A small camera on a robot's tool lights its own view, and this part spreads that light round the lens and holds the window. From the front face of the camera's bezel inward, there is a recess of 39.2 mm, 1.5 deep, and then a 29 mm hole to the bezel's back at 3 mm. A ring of white LEDs, 23 to 30 mm across, is bonded there. The window is a glass disc, 26 × 1.1. The lens barrel, 22 across, starts 4 mm in. Nothing should stand out in front, and the front gets dusty and is wiped; 600 are made a year.

One moulding in diffusing polycarbonate can be light guide and window frame at once. Its spigot, 28.8 mm outside and 24 inside, stands right in front of the LEDs and takes their light in at its end. The flange, 39 across and 1.5 thick, fills the bezel's recess flush and gives the light off in a broad ring.

The glass lies in a 26.1 mm seat, 1.1 deep, so it too is flush and can be wiped. A ledge of 1 mm behind it carries the glue, and the 24 mm opening is wider than the lens barrel and than a black sleeve round it, 23 across.

A gate mark on the front would show in the light, so the part is filled from the spigot's free end. The spigot stops at 2.4 mm, 0.6 short of the LEDs, which leaves room for the gate's stub.

Left bare, the frame also lights the lens, and that veils the picture: 1.3 mm of glowing bore and the 0.6 mm gap behind it face the lens openly, and ledge and seat shine into the glass, where dust lights up. So two things are asked of the designers of the LED ring and the glass. A sleeve of black film, 0.2 thick and 3.8 wide, is glued into the LED ring's 23 mm bore and reaches from 5 mm in to 1.2, just behind the glass; at 22.6 inside, it clears the barrel by 0.3 all round. And the glass gets a black edge and a black printed rim, 1.7 mm wide, on its back. The rim covers the ledge and, down to the sleeve's 22.6 mm bore, the 0.5 mm slot between spigot and sleeve, up which the LEDs would shine into the glass.

The model, in CadQuery:

```python
"""Lens ring."""

import cadquery as cq

BREAK = 0.3
BEZEL_T = 3
BEZEL_BORE = 29
LENS_RING = (39, 1.5)
WINDOW = (26, 1.1)
GATE_ROOM = 0.6  # the lens ring's spigot ends so far short of the ring light, for the stub of its gate

(d, t), (glass, seat), spigot, back = LENS_RING, WINDOW, BEZEL_BORE - 0.2, BEZEL_T - GATE_ROOM

result = (
    cq.Workplane("XZ")
    .moveTo((glass + 0.1) / 2, 0)
    .lineTo(d / 2 - BREAK, 0)
    .lineTo(d / 2, BREAK)
    .lineTo(d / 2, t)
    .lineTo(spigot / 2, t)
    .lineTo(spigot / 2, back - BREAK)
    .lineTo(spigot / 2 - BREAK, back)
    .lineTo((glass - 2) / 2, back)
    .lineTo((glass - 2) / 2, seat)
    .lineTo((glass + 0.1) / 2, seat)
    .close()
    .revolve(360, (0, 0, 0), (0, 1, 0))
)
```
